Each end of a linear axis needs a housing for its belt pulley. Datum: middle of the profile's end face at its underside, x across, z up.

- Profile end: 80 x 80.8 mm, M5 threads at (±25.5, 11) and (±28, 72), 23 mm deep. Two 7 mm locating sleeves, 8 mm long, at (-25.5, 11) and (28, 72).
- Pulley: axis along x at z = 43.3, 66 mm over its rims, hub 39.8 mm wide, fitted from the profile's side.
- Bearings: two 30 x 47 x 9 mm, from x = ±25 outward. The shaft must press out to either side.
- Either side takes a gearbox flange (75 mm spigot, M5 screws on a 64 mm square) or a cover (74.8 mm disc, 3 mm thick, whose 47.07 mm spigot is pressed 2.8 mm into the bearing bore).
- Buffer bar: 70 x 18 x 8 mm with round ends, centred at z = 57.7, flush with the end face; M3 screws 52 mm apart.
- Loads: belt pull 2,200 N; buffer peak about 6.3 kN away from the profile.
- Quantity: 600 a year.

At 600 a year an extruded bar pays. The ribbed 86.6 mm square outline comes from the die, and each block is an 80 mm slice in 6063-T6. Milling then adds the pocket, seats and holes.

A pocket 41 mm wide, 74 mm high and 78.5 mm deep takes the pulley and leaves an 8.1 mm end wall, or 7.3 mm under the outline's grooves. The bearing bores are 47.01 mm, so the outer rings slide. A circlip behind each ring forms its shoulder, and stays in when the shaft is changed. With the covers and the shaft's own circlips off, the shaft presses out to either side: the leading bearing goes with it, and the other is held by its clip.

Four holes run right through for M5 x 100 screws. The buffer sits nearer the upper pair, and its peak puts about 2.4 kN on each of those. Sunk 7.5 mm, the screws reach 20.9 mm into the profile.

The buffer bar lies in an 8 mm deep recess across the pocket's mouth, so the impact goes into the block and not into the M3 screws. Both sides carry the same 75 mm recess and M5 threads, so one block serves every corner. Two notches at each recess let levers under a pressed-in cover.

CAD program (build123d, mm):

```python
"""End block. The pulley turns about x; the face toward -y lies on the profile.

The origin is on the pulley's axis, in the middle of the block: 43.3 mm out from the profile's end face and 43.3 mm above its underside.
"""

import math
from build123d import *

PROFILE_W = 80
SIDE = PROFILE_W / 2
PORTS = [(-25.5, 11), (25.5, 11), (28, 72), (-28, 72)]
SLEEVE_SEAT = 6.98
SLEEVE_DEPTH = 4.2
BLOCK, BLOCK_R = 86.6, 4
AXIS_Z = BLOCK / 2
RIBS, RIB_PITCH, RIB_R, RIB_DEPTH = 10, 7.7, 2, 0.8
BLOCK_SINK, FLANGE_HOLES, FLANGE_TAP = 7.5, 64, 9.2
RECESS_D, RECESS_H = 75, 3
POCKET_W, POCKET_H, POCKET_DEPTH, POCKET_R = 41, 74, 78.5, 10.5
BEARING_AT = 25
BLOCK_BORE = 47.01  # bearing seats 47 H7, in which the outer rings slide
BORE_CLIP_D = 49.5
BORE_GROOVE_W = 1.85
BORE_CLIP_AT = BEARING_AT - BORE_GROOVE_W  # the circlip behind each bearing is the shoulder of its seat
PRY_L, PRY_W, PRY_DEPTH, PRY_ANGLE = 10, 8, 6.5, 25  # two opposed notches let levers under each cover
LEAD_IN = 0.5
BAR_W, BAR_T, BAR_SCREWS, BAR_PLAY, BAR_TAP = 18, 8, 52, 0.4, 9.5  # buffer bar across the pocket
BUFFER_Z = 57.7
INSERT_D = 10
THREAD_PITCH = {2: 0.4, 3: 0.5, 4: 0.7, 5: 0.8, 6: 1, INSERT_D: 1.25, 16: 1.5}
CLEARANCE = {3: 3.4, 4: 4.5, 5: 5.5, 6: 6.6}
COUNTERBORE = {4: 7.5, 5: 9.5, 6: 11}
DOWN = (Align.CENTER, Align.CENTER, Align.MAX)


class Outline(BaseSketchObject):
    """A polygon of corners (x, y) or (x, y, radius); radius rounds those that name none."""

    def __init__(self, corners, radius=0, mode=Mode.ADD):
        points, edges, ends = [Vector(c[0], c[1]) for c in corners], [], []
        for k, (p, corner) in enumerate(zip(points, corners)):
            r = corner[2] if len(corner) > 2 else radius
            a, b = (points[k - 1] - p).normalized(), (points[(k + 1) % len(points)] - p).normalized()
            half = math.acos(a.dot(b)) / 2
            ends.append((p + a * (r / math.tan(half)), p + b * (r / math.tan(half))))
            if r:
                edges.append(Edge.make_three_point_arc(ends[k][0], p + (a + b).normalized() * (r / math.sin(half) - r), ends[k][1]))
        edges += [Edge.make_line(ends[k - 1][1], ends[k][0]) for k in range(len(ends))]
        face = Face(Wire.combine(edges)[0])
        super().__init__(face if face.normal_at().Z > 0 else -face, mode=mode)


class Turned(BasePartObject):
    """A contour of (diameter, z) revolved about z."""

    def __init__(self, contour, mode=Mode.ADD):
        super().__init__(Solid.revolve(Face(Wire.make_polygon([(d / 2, 0, z) for d, z in contour])), 360, Axis.Z), mode=mode)


def drill_point(d):
    return d / 2 / math.tan(math.radians(59))


def core(d):
    return round(d - THREAD_PITCH[d], 1)


def core_depth(d, depth):
    return depth + 1.6 * THREAD_PITCH[d]


def drilled(d, depth):
    Turned([(0, 0), (d, 0), (d, -depth), (0, -depth - drill_point(d))], mode=Mode.SUBTRACT)


def sunk(d, depth):
    Cylinder(d / 2, depth, align=DOWN, mode=Mode.SUBTRACT)


def tapped(d, depth):
    sunk(d, depth)
    drilled(core(d), core_depth(d, depth))


def reamed(d, depth):
    sunk(d, depth)
    drilled(round(d - 0.2, 1), depth + 1)


def counterbored(d, sink, depth):
    sunk(CLEARANCE[d], depth)
    sunk(COUNTERBORE[d], sink)


def facing(at, way, across=None):
    """A place whose z points along way."""
    return Plane(at, x_dir=across, z_dir=way).location


def grid(w, h):
    return [(-w / 2, -h / 2), (w / 2, -h / 2), (w / 2, h / 2), (-w / 2, h / 2)]


X = Vector(1, 0, 0)
Y = Vector(0, 1, 0)
FOOT_HOLES = grid(FLANGE_HOLES, FLANGE_HOLES)


def block_section():
    with BuildSketch() as section:
        Outline([(y, z, BLOCK_R if y > 0 else 0.5) for y, z in grid(BLOCK, BLOCK)])
        with PolarLocations(AXIS_Z + RIB_R - RIB_DEPTH, 3, -90, 270), GridLocations(0, RIB_PITCH, 1, RIBS):
            Circle(RIB_R, mode=Mode.SUBTRACT)
    return section.sketch


floor = SIDE - RECESS_H
with BuildPart() as part:
    extrude(Plane.YZ.offset(-SIDE) * block_section(), PROFILE_W)
    with BuildSketch(Plane.XZ.offset(AXIS_Z)):
        RectangleRounded(POCKET_W, POCKET_H, POCKET_R)
    extrude(amount=-POCKET_DEPTH, mode=Mode.SUBTRACT)
    with BuildSketch(Plane.XZ.offset(AXIS_Z)), Locations((0, BUFFER_Z - AXIS_Z)):
        SlotCenterToCenter(BAR_SCREWS, BAR_W + BAR_PLAY)
    extrude(amount=-BAR_T, mode=Mode.SUBTRACT)
    seat = [(BLOCK_BORE, BORE_CLIP_AT), (BORE_CLIP_D, BORE_CLIP_AT), (BORE_CLIP_D, BORE_CLIP_AT + BORE_GROOVE_W), (BLOCK_BORE, BORE_CLIP_AT + BORE_GROOVE_W),
            (BLOCK_BORE, floor - LEAD_IN), (BLOCK_BORE + 2 * LEAD_IN, floor), (RECESS_D, floor), (RECESS_D, SIDE), (0, SIDE)]
    with Locations(facing((0, 0, 0), X)):
        Turned([(d, -z) for d, z in seat[::-1]] + seat, mode=Mode.SUBTRACT)
    with Locations(*[facing((x, AXIS_Z, z - AXIS_Z), Y) for x, z in PORTS]):
        counterbored(5, BLOCK_SINK, BLOCK)
    with Locations(*[facing((side * SIDE, y, z), X * side) for y, z in FOOT_HOLES for side in (-1, 1)]):
        tapped(5, FLANGE_TAP)
    with Locations(*[facing((side * BAR_SCREWS / 2, BAR_T - AXIS_Z, BUFFER_Z - AXIS_Z), -Y) for side in (-1, 1)]):
        tapped(3, BAR_TAP)
    with Locations(*[facing((x, -AXIS_Z, z - AXIS_Z), -Y) for x, z in PORTS[::2]]):
        reamed(SLEEVE_SEAT, SLEEVE_DEPTH)
    with BuildSketch(Plane.YZ.offset(-SIDE), Plane.YZ.offset(SIDE - PRY_DEPTH)), PolarLocations(RECESS_D / 2, 2, PRY_ANGLE):
        SlotOverall(PRY_L, PRY_W)
    extrude(amount=PRY_DEPTH, mode=Mode.SUBTRACT)

result = part.part
```
